Between a servo motor and the greased gear below it, this ring must hold the motor's axis on the gear's axis and keep the grease in. With the gear housing's top face as zero, the housing offers an 85 mm bore that narrows from 7.4 deep to 70 mm at 11.7 deep, a groove for an 85 x 1.5 cord round its mouth, and four M4 threads on a 97 circle from 25°; the heads of the gear's screws reach up to 12.8 below zero. The motor has a 50 mm spigot, four M5 screws on a 70 circle at 45° and a face 80 across that must sit 1.7 above zero; its reaction is about 2 N m, it weighs 1.1 kg, and 1,500 rings are needed a year.

Concentricity matters more than strength here, so the ring is turned: 6061 tube, with the pilot and the motor's bore kept true to each other, then drilled.

The pilot is 84.96 in the 85 bore and about 7 long. Below it a 30° cone follows the housing's own, 0.4 clear, so that the rim seats first. The underside ends 11.3 below zero, which leaves 1.5 over the gear's screw heads.

The rim is 107 across and 7 thick, and covers the cord in the housing. The motor sits in an 81 mm recess, 5.3 below the rim's top, which puts its face at the required 1.7 without a taller stack. Round the 50 mm bore, a groove 1.2 deep squeezes a second 1.5 mm cord by a fifth against the motor. At the M5 threads the metal is 13 mm thick and the holes go 12 deep with their drill points, so they stay blind by about 1 mm and can't leak.

The part in CadQuery (millimetres):

```python
"""Elbow motor flange. z = 0 lies 18.3 below the housing's top face, and z runs up toward the motor."""

import math
import cadquery as cq

FIT = 0.04
LEAD_IN = 0.5
PITCH = 0.8  # M5, ISO 261
CLEAR = 4.5  # M4, ISO 273
ADAPTER_T = 20
ADAPTER_RECESS = 7
ADAPTER_TURN = 25
O_DEPTH = 1.2
WELL_D = 85
WELL_CONE = 30
ADAPTER_RIM = 7
MOTOR_RECESS_D = 81
SPLINE_D = 70
MOTOR_SPIGOT, MOTOR_PCD, MOTOR_M = 50, 70, 5

under = 18.3
adapter_h = under + ADAPTER_RIM
body_d, adapter_pcd = WELL_D + 22, WELL_D + 12
bore, groove, rim = MOTOR_SPIGOT / 2, MOTOR_SPIGOT / 2 + 2, body_d / 2

# piloted in the well, which is bored with the circular spline's seat
pilot = WELL_D - FIT
cone_h = (pilot - SPLINE_D) / 2 * math.tan(math.radians(WELL_CONE))

profile = [
    (SPLINE_D / 2, ADAPTER_RECESS),
    (pilot / 2, ADAPTER_RECESS + cone_h),
    (pilot / 2, under),
    (rim, under),
    (rim, adapter_h),
    (MOTOR_RECESS_D / 2, adapter_h),
    (MOTOR_RECESS_D / 2, ADAPTER_T),
    (groove, ADAPTER_T),
    (groove, ADAPTER_T - O_DEPTH),
    (bore, ADAPTER_T - O_DEPTH),
    (bore, ADAPTER_RECESS),
]

inner, outer = cq.selectors.RadiusNthSelector(0), cq.selectors.RadiusNthSelector(-1)

part = (
    cq.Workplane("XZ")
    .polyline(profile)
    .close()
    .revolve(360, (0, 0), (0, 1))
    .edges(outer)
    .chamfer(LEAD_IN)
    .faces(">Z")
    .edges(inner)
    .chamfer(LEAD_IN)
    .faces("<Z")
    .edges(inner)
    .chamfer(LEAD_IN)
    .edges(inner)
    .edges(">Z")
    .chamfer(0.3)
)

# housing screws
part = (
    part.copyWorkplane(cq.Workplane("XY", origin=(0, 0, adapter_h)))
    .polarArray(adapter_pcd / 2, ADAPTER_TURN, 360, 4)
    .cboreHole(CLEAR, 7.5, 2)
)

# motor: tapped blind holes
core = MOTOR_M - PITCH
depth = 7.5 + 2 * PITCH
drilled = depth + 2 * PITCH
tapped_hole = (
    cq.Workplane("XZ")
    .polyline([
        (0, 0),
        (MOTOR_M / 2, 0),
        (MOTOR_M / 2, -depth),
        (core / 2, -depth),
        (core / 2, -drilled),
        (0, -drilled - 0.3 * core),
    ])
    .close()
    .revolve(360, (0, 0), (0, 1))
    .val()
)
part = (
    part.copyWorkplane(cq.Workplane("XY", origin=(0, 0, ADAPTER_T)))
    .polarArray(MOTOR_PCD / 2, 45, 360, 4)
    .cutEach(lambda loc: tapped_hole.moved(loc), True)
)

result = part
```
